This floor joins two friction hinges of a console's screen, 6 N m each, to side arms at x ±209.5; x is from the drawer's centreline, y from the rack ears' face, z from the underside, in mm. The hinge axis is at y 384, z 31.5; hinge feet stand at z 22.5 with threads at x ±166 and ±183, y 384, and side flanges with holes at y 400 and 452, z 33, and hinge covers have screws at x ±145, y 379 and 395. Between x -136 and 103 a button bar, y 361 to 382 and z 21.3 to 42 when shut, swings up 120 degrees about the axis; a cover closes the rear at z 41, a cable arm pivots on a 3 mm rivet at x -130, y 469, its 4.5 cable is tied at x -135, y 437 and leaves forward at x 25, and catch springs of 2.3 bore press on the rear edge at x ±208.6, z 34.5. Below z 20, or 20.5 at x ±194 to ±199, a tray slides; behind the floor, at x ±164 to ±204, its lugs rise to z 24, and their bumpers, from y 460 back, stop on the floor's rear edge; 2,000 a year.

The hinges' torque has to reach the side arms without twisting the floor, so the part is a wide channel: a floor at z 21 with a wall up each side, where hinge flange, wall and arm are screwed together. It is 1.5 mm DC01 steel, punched, bent and powder coated.

The button bar needs the floor out of its way. I cut the front away from x -137 to 104, and a bent-up wall at y 404, which the bar just clears when it leans right back, closes the space behind. A 16 mm gap in that wall lets the cable forward.

At the rear a 20 mm tab reaches out to the arm's pivot, with two holes beside the cable for its tie. A prong 3 mm long on the edge of each side wall holds a catch spring. It is 1.3 mm high in the 1.5 mm sheet: 2.0 across its corners, and at most 2.2 when coated, which enters the 2.3 bore. A prong 1.5 mm square would be 2.1 across its corners, but powder of 0.06 to 0.1 mm a side would bring that to between 2.2 and 2.3, which leaves no sure play.

Four 20 mm standoffs pressed into the floor will carry the cover. Their holes and the arm's rivet hole must be plugged for coating: powder would bring the 3.1 mm rivet hole to between 2.9 and 2.98, too tight for the 3 mm rivet. Screws from below are countersunk, to stay clear of the tray.

The part in CadQuery (millimetres):

```python
"""Carrier pan."""

import cadquery as cq

THIN = 1
THICK = 1.5
HEAVY = 3
COAT = 0.15  # room for paint and bending between each side wall and its side arm
M3_CLEAR = 3.6
M3_HEAD = 5
STANDOFF_D = 4.2
RIVET_HOLE = 3.1

BODY = 224
WEB = BODY - THICK
RAIL_DEEP = 10
ARM_X = -130
ARM_FRONT = 469
CABLE_D = 4.5
BUSH_X = -135
TIE = (2.5, 1)
TIE_Y = 437
TIE_HOLE = 3.2
FACE = 21
LID_T = 21
HINGE_Y = 384
CARRIER_X, CARRIER_Y, CARRIER_WALL = WEB - RAIL_DEEP - HEAVY - COAT, (371, 459.5), 404
CARRIER_FLOOR, CARRIER_TOP = FACE + THICK, FACE + LID_T - THIN
WALL_GAP_X = 25
LEVER_SPRING_Z = 34.5
PRONG = 3
PRONG_HIGH = 1.3  # less than the sheet's thickness, so that the coated prong enters the spring's 2.3 bore
GAP_X = (-137, 104)
FLANGE_SCREWS = [(y, 33) for y in (400, 452)]
HINGE_SCREWS = [(s * x, HINGE_Y) for s in (1, -1) for x in (166, 183)]
HOOD_SCREWS = [(s * 145, y) for s in (1, -1) for y in (379, 395)]
CARRIER_SCREWS = [(s * 145, y) for s in (1, -1) for y in (412, 450)]


def block(xs, ys, zs):
    size = [b - a for a, b in (xs, ys, zs)]
    return cq.Workplane("XY", origin=(xs[0], ys[0], zs[0])).box(*size, centered=False)


def about(middle, size):
    return middle - size / 2, middle + size / 2


def bores(points, d):
    """Holes through the floor."""
    return cq.Workplane("XY", origin=(0, 0, FACE)).pushPoints(points).circle(d / 2).extrude(THICK)


# floor and side flanges
inner_x = CARRIER_X - THICK
pan = block((-CARRIER_X, CARRIER_X), CARRIER_Y, (FACE, CARRIER_TOP)).edges("|Y and <Z").fillet(2 * THICK)
pan = pan.cut(
    block((-inner_x, inner_x), CARRIER_Y, (CARRIER_FLOOR, CARRIER_TOP)).edges("|Y and <Z").fillet(THICK)
)
pan = pan.cut(block(GAP_X, (CARRIER_Y[0], CARRIER_WALL + 3 * THICK), (FACE, CARRIER_FLOOR)))

# wall, bent up from the floor
wall_x = (GAP_X[0] + 3, GAP_X[1] - 3)
wall_end = CARRIER_WALL + THICK / 2 + 10
wall = (
    block(wall_x, (CARRIER_WALL, wall_end), (FACE, CARRIER_TOP))
    .edges("|X and <Y and <Z")
    .fillet(2 * THICK)
    .cut(
        block(wall_x, (CARRIER_WALL + THICK, wall_end), (CARRIER_FLOOR, CARRIER_TOP))
        .edges("|X and <Y and <Z")
        .fillet(THICK)
    )
)
pan = pan.union(wall)

# the tab that takes an arm's front pivot, and the holes for the cable's tie
pan = pan.union(block(about(ARM_X, 20), (TIE_Y, ARM_FRONT + 8), (FACE, CARRIER_FLOOR)))
pan = pan.cut(bores([(ARM_X, ARM_FRONT)], RIVET_HOLE))
pan = pan.cut(bores([(BUSH_X + s * (CABLE_D + TIE[1]) / 2, TIE_Y) for s in (1, -1)], TIE_HOLE))

for s in (1, -1):  # prongs seat the catches' springs
    pan = pan.union(
        block(
            about(s * (CARRIER_X - THICK / 2), THICK),
            about(CARRIER_Y[1], 2 * PRONG),
            about(LEVER_SPRING_Z, PRONG_HIGH),
        )
    )
pan = pan.cut(
    block(about(WALL_GAP_X, 16), (CARRIER_WALL, CARRIER_WALL + 3 * THICK), (FACE, CARRIER_TOP))
)  # for the screen's cable

pan = pan.cut(
    cq.Workplane("YZ").pushPoints(FLANGE_SCREWS).circle(M3_CLEAR / 2).extrude(CARRIER_X + 1, both=True)
)
pan = pan.cut(bores(CARRIER_SCREWS, STANDOFF_D))

# countersunk holes for M3 small-head screws, from below
pan = (
    pan.copyWorkplane(cq.Workplane("YX", origin=(0, 0, FACE)))
    .pushPoints([(y, x) for x, y in HOOD_SCREWS + HINGE_SCREWS])
    .cskHole(M3_CLEAR, M3_HEAD, 90, depth=THICK)
)

result = pan
```
